- Covers a floor robot's right wheel well, caps the wheel arm's pivot and stops the arm.
- Datum: x outward from the robot's centre line, y rearward from the pivot axis, z up from the deck. The axis is at z = 0.
- Well: x 107.5 to 147.3 for y -16 to 73; x 107.5 to 133.5 on to y 92.
- Pivot journals: 27.3 mm at x 107, 8 mm at x 147 to 149.
- Wheel: 70 mm, x 110 to 131, centre y 52, z -1.5. The arm's case rises to z 19.2.
- Lever on the arm: x 141 to 145, 7 mm wide, leaning 15° forward. Travel: 0.7° further forward, 30° back.
- Its spring runs level at z 34.8 from y -4.6, and pulls 12.6 N at 75.6 mm long.
- A microswitch, holes 6.5 mm apart, senses full drop.
- Deck bosses: (126, -22.5), (118, 99), (153.8, 54), (101, 30).
- Wheel load: up to 24 N. Dust, damp.
- 200,000 a year.

One moulding does five jobs here: cover, bearing cap, travel stop, spring anchor and switch mount. PA6 with 30% glass is stiff enough to do them with 1.8 mm walls.

The roof is low over the gear case, and a round hump rises only over the wheel, leaving about 2.4 mm above the tyre. Half-bores of 27.6 and 8.3 mm close over the journals.

The lever passes through a slot whose ends stop the arm. At the upper stop it presses with (24 × 52 - 12.6 × 34.8) / 24.6 = 33 N. It leans 15.7° there and the slot's end is upright, so it bears on the top edge alone, along 4 mm. Damp PA6 with 30% glass bears about 100 MPa, so the edge flattens to a land some 0.08 mm wide and then holds.

The spring hooks into a slotted post at y = 71. Two gussets brace the post's foot and end 1 mm below the spring. The microswitch sits on a moulded pin and one screw, behind the slot. Two ribs on the hump keep the harness in place. Post, slot, pin and ribs all stand along the mould's pull, so no side slide is needed.

CAD program (CadQuery, mm):

```python
"""Right wheel housing, drawn in its place on the robot: outward is -x, the pivot axis is at y = -49.98, and the deck is at z = 36.5."""

import math
import cadquery as cq

WALL = 2
DRAFT = 0.6
FILLET = 0.9
CLEAR = 3.2
SWITCH_BOSS = 4.4
SWITCH_PILOT = 1.6
SWITCH_PIN = 1.9
DECK = 36.5
TOP = 98
CASE_SPLIT = 9
SLEEVE_D = 27.8
FINE = 0.5
COARSE = 0.8
PINION_Z, FIRST_Z, FIRST_SMALL_Z = 12, 44, 12
SECOND_Z, SECOND_SMALL_Z, AXLE_GEAR_Z = 60, 13, 37
FIRST_C = FINE * (PINION_Z + FIRST_Z) / 2
WHEEL_SECOND = COARSE * (SECOND_SMALL_Z + AXLE_GEAR_Z) / 2
WHEEL_FIRST = WHEEL_SECOND + FINE * (FIRST_SMALL_Z + SECOND_Z) / 2
WHEEL_ARM = WHEEL_FIRST + FIRST_C
WHEEL_D = 70
WHEEL_Y = 2
WHEEL_Z, CASE_X = WHEEL_D / 2, 132
WELL_IN, WELL_STEP, WELL_OUT, WELL_FRONT, WELL_NOTCH, WELL_REAR = 107.5, 133.5, 147.3, -66, 23, 42
WHEEL_TILT = math.degrees(math.asin((DECK - WHEEL_Z) / WHEEL_ARM))
PIVOT_Y = WHEEL_Y - WHEEL_ARM * math.cos(math.radians(WHEEL_TILT))
DROP, UP_STOP, TRUNNION = 30, 0.7, 8
LEVER_R, LEVER_LEAN, LEVER_W, LEVER_T = 36, 15, 7, 4
HOUSING_ROOF, HUMP_ROOF, SPRING_ANCHOR_Y = 57.4, 73, 21
HOUSING_SCREWS = [(126, -72.5), (118, 49), (153.8, 4), (101, -20)]


def polar(r, angle, centre=(0, 0)):
    return centre[0] + r * math.cos(math.radians(angle)), centre[1] + r * math.sin(math.radians(angle))


def level(z):
    return cq.Workplane("XY", origin=(0, 0, z))


def link(a, b, w):
    """A slot of width w between two centres."""
    way = math.degrees(math.atan2(b[1] - a[1], b[0] - a[0]))
    return level(DECK).center((a[0] + b[0]) / 2, (a[1] + b[1]) / 2).slot2D(math.dist(a, b) + w, w, way)


def along_x(y, z, d, x0, x1):
    """A cylinder run from x0 to x1."""
    return cq.Workplane("YZ", origin=(x0, y, z)).circle(d / 2).extrude(x1 - x0)


def wheel_well(grow):
    corners = [
        (WELL_IN - grow, WELL_FRONT - grow),
        (WELL_OUT + grow, WELL_FRONT - grow),
        (WELL_OUT + grow, WELL_NOTCH + grow),
        (WELL_STEP + grow, WELL_NOTCH + grow),
        (WELL_STEP + grow, WELL_REAR + grow),
        (WELL_IN - grow, WELL_REAR + grow),
    ]
    return cq.Sketch().polygon([*corners, corners[0]]).vertices().fillet(2.5)


def switch_hole(place, way):
    """Way 1: the hole for its pin; -1: the one for its screw."""
    return place[0] + 3.25 * way, place[1]


HOUSING_TOP, LEVER_X = HOUSING_ROOF + 1.8, CASE_X + CASE_SPLIT + LEVER_T / 2


def lever_edge(z, lean, way):
    """The y of the suspension lever's rear (way 1) or front edge at height z, when it leans back by that angle."""
    return PIVOT_Y + (z - DECK) * math.tan(math.radians(lean)) + way * LEVER_W / 2 / math.cos(math.radians(lean))


DROP_SWITCH = (LEVER_X - 4.8, lever_edge(HOUSING_TOP + 4.5, DROP - LEVER_LEAN, 1) + 7.1)
SPRING_EYE = polar(LEVER_R, 90 + LEVER_LEAN, (PIVOT_Y, DECK))


def hump(grow):
    x0, x1 = WELL_IN - grow - 0.1, WELL_STEP + grow - 0.4
    sides = level(DECK).center((x0 + x1) / 2, 0).rect(x1 - x0, 120).extrude(TOP - DECK, taper=DRAFT)
    return along_x(WHEEL_Y, DECK, 2 * (HUMP_ROOF - DECK + grow), 100, 140).intersect(sides)


def make_left_wheel_housing():
    housing = level(DECK).placeSketch(wheel_well(1.9)).extrude(HOUSING_TOP - DECK, taper=DRAFT).union(hump(1.8))
    for spot in HOUSING_SCREWS:
        inner = (min(max(spot[0], 111), 144), min(max(spot[1], -62), 38))
        housing = housing.union(link(spot, inner, 7.6).extrude(WALL))

    well = level(DECK).placeSketch(wheel_well(0.1)).extrude(HOUSING_ROOF - DECK, taper=DRAFT)
    housing = housing.cut(well.faces(">Z").edges().fillet(FILLET))
    housing = housing.cut(hump(0).edges("%ELLIPSE").fillet(FILLET))
    housing = housing.cut(level(DECK).pushPoints(HOUSING_SCREWS).circle(CLEAR / 2).extrude(WALL))
    housing = housing.cut(along_x(PIVOT_Y, DECK, SLEEVE_D - 0.2, 100, WELL_IN + 1))
    housing = housing.cut(along_x(PIVOT_Y, DECK, TRUNNION + 0.3, WELL_OUT - 1, 151))

    # its ends stop the arm
    front = lever_edge(HOUSING_TOP, -LEVER_LEAN - UP_STOP, -1)
    rear = lever_edge(HOUSING_TOP, DROP - LEVER_LEAN, 1)
    housing = housing.cut(
        level(HOUSING_ROOF - 0.1).center(LEVER_X, (front + rear) / 2).rect(4.8, rear - front).extrude(HOUSING_TOP - HOUSING_ROOF + 0.1)
    )

    pin, screw = switch_hole(DROP_SWITCH, 1), switch_hole(DROP_SWITCH, -1)
    housing = housing.union(level(HOUSING_TOP).center(*pin).circle(SWITCH_PIN / 2).extrude(4))
    depth = HOUSING_ROOF - (HOUSING_TOP - 4.8)
    boss = cq.Solid.makeCone(
        SWITCH_BOSS / 2,
        SWITCH_BOSS / 2 - depth * math.tan(math.radians(DRAFT)),
        depth,
        cq.Vector(*screw, HOUSING_ROOF),
        cq.Vector(0, 0, -1),
    )
    housing = housing.union(cq.Workplane(obj=boss))
    housing = housing.cut(level(HOUSING_TOP - 4.8).center(*screw).circle(SWITCH_PILOT / 2).extrude(4.8))

    housing = housing.union(
        level(HOUSING_TOP).center(LEVER_X, SPRING_ANCHOR_Y + 1.2).rect(7, 2.4).extrude(SPRING_EYE[1] + 4.5 - HOUSING_TOP, taper=DRAFT)
    )
    for s in (-1, 1):
        housing = housing.union(
            level(HOUSING_TOP)
            .center(LEVER_X + s * 2.7, SPRING_ANCHOR_Y - 3)
            .rect(1.4, 8)
            .extrude(SPRING_EYE[1] - 4.5 - HOUSING_TOP, taper=DRAFT)
        )
    # the harness lies between these
    for x in (WELL_IN + 3, WELL_STEP - 3):
        housing = housing.union(level(HUMP_ROOF + 0.5).center(x, WHEEL_Y).rect(1.5, 8).extrude(10.5, taper=DRAFT))
    # takes the spring's hook
    return housing.cut(
        level(SPRING_EYE[1] + 1.5).center(LEVER_X, SPRING_ANCHOR_Y + 1.2).rect(1.4, 4).extrude(TOP - SPRING_EYE[1] - 1.5)
    )


result = make_left_wheel_housing().mirror("YZ")
```
